The drive unit of a small driverless truck turns about an upright axis and must not turn too far. This part turns with it, runs against fixed stops, and tells two switches where the end is.

- Datum: the steering axis; x is the part's own centreline.
- Seat: the top of the motor's flange, 150 mm across. Two of the motor's M6 screws, at x = 48.1 and y = ±48.1, can hold the part.
- Above the flange the motor is 118 across. A terminal box reaches out to x = 82, starting 113 mm above the seat. The motor is already in place when this part is fitted.
- Stops: flat faces from radius 113 to 137. On contact they lie parallel to the centreline, 20 mm from it.
- Inductive switches look inward from radius 137.5, with a range of 6 mm.
- Peak torque 430 N m.
- Yearly need: 300.

The terminal box stops a closed ring from coming down over the motor. So the part is an open fork that slides in from the side: its bore of 119 mm clears the motor by 0.5 and spans less than half of it.

From the fork an arm 40 mm wide runs out to radius 135. Its parallel flanks match the stops, so it lands flat. Its end is an arc about the steering axis, 2.5 mm from the switches.

At the stop, 430 N m gives 3.5 kN at a radius of about 123. Where the arm leaves the fork, at x = 92, that bends it with 109 N m. A section of 6 by 40 takes this with 68 MPa, so 6 mm S355 is ample. The two screws alone can't hold this. Each would see about 3.2 kN across it, but an M6 of class 8.8, tightened to about 9 kN, holds only 1.35 kN by friction at 0.15. The part would slip at about 180 N m and bend the screws that also hold the motor. So two hardened 6 mm dowels, at x = 55 and y = ±38, go through the part and the motor's flange into the gear case under it. They take the whole load, 3.6 kN each, with 127 MPa in shear and 100 MPa on the walls of the part's holes. The drive unit's designer is asked to allow for their holes: 6 H7 through the 12 mm flange, and drilled 22 mm deep into the gear case.

The outline is flat throughout, so it is cut by laser in one go and zinc plated. The two screw holes are 6.6 mm. The laser cuts the dowel holes at 5.8 mm, and once the screws are tight they guide a long drill down past the motor, whose side is just under 8 mm from their centres. A reamer on a slim extension then takes part, flange and gear case to 6 H7 together, and dowels 32 mm long are driven in flush.

CAD program (CadQuery, mm):

```python
"""Steering dog."""

import math
import cadquery as cq


def sin(angle):
    return math.sin(math.radians(angle))


def cos(angle):
    return math.cos(math.radians(angle))


def polar(radius, angle, centre=(0, 0)):
    return (centre[0] + radius * cos(angle), centre[1] + radius * sin(angle))


def circle_of(diameter, count, start=0, centre=(0, 0)):
    return [polar(diameter / 2, start + 360 * k / count, centre) for k in range(count)]


CLEAR = {3: 3.4, 4: 4.5, 5: 5.5, 6: 6.6, 8: 9, 10: 11, 12: 13.5}  # ISO 273 clearance holes
MOTOR_SCREWS = circle_of(136, 4, 45)
MOTOR_D = 118
DOG_T, DOG_HALF, DOG_R = 6, 20, 135
DOWELS, DOWEL_D = [(55, -38), (55, 38)], 6  # they take the stop's load into the gear case; cut at 5.8, and drawn as reamed in place

root = MOTOR_SCREWS[0]
outline = [
    (34, -64), (66, -64), (92, -DOG_HALF), (DOG_R + 1, -DOG_HALF),
    (DOG_R + 1, DOG_HALF), (92, DOG_HALF), (66, 64), (34, 64),
]

result = (
    cq.Workplane("XY")
    .polyline(outline).close()
    .extrude(DOG_T)
    .edges("|Z and <X").fillet(3)
    .edges("|Z").edges(cq.selectors.BoxSelector((65, -65, -1), (67, 65, DOG_T + 1))).fillet(8)
    .intersect(cq.Workplane("XY").circle(DOG_R).extrude(DOG_T))
    .faces(">Z").workplane(origin=(0, 0, 0))
    .hole(MOTOR_D + 1)
    .pushPoints([root, (root[0], -root[1])]).hole(CLEAR[6])
    .pushPoints(DOWELS).hole(DOWEL_D)
)
```
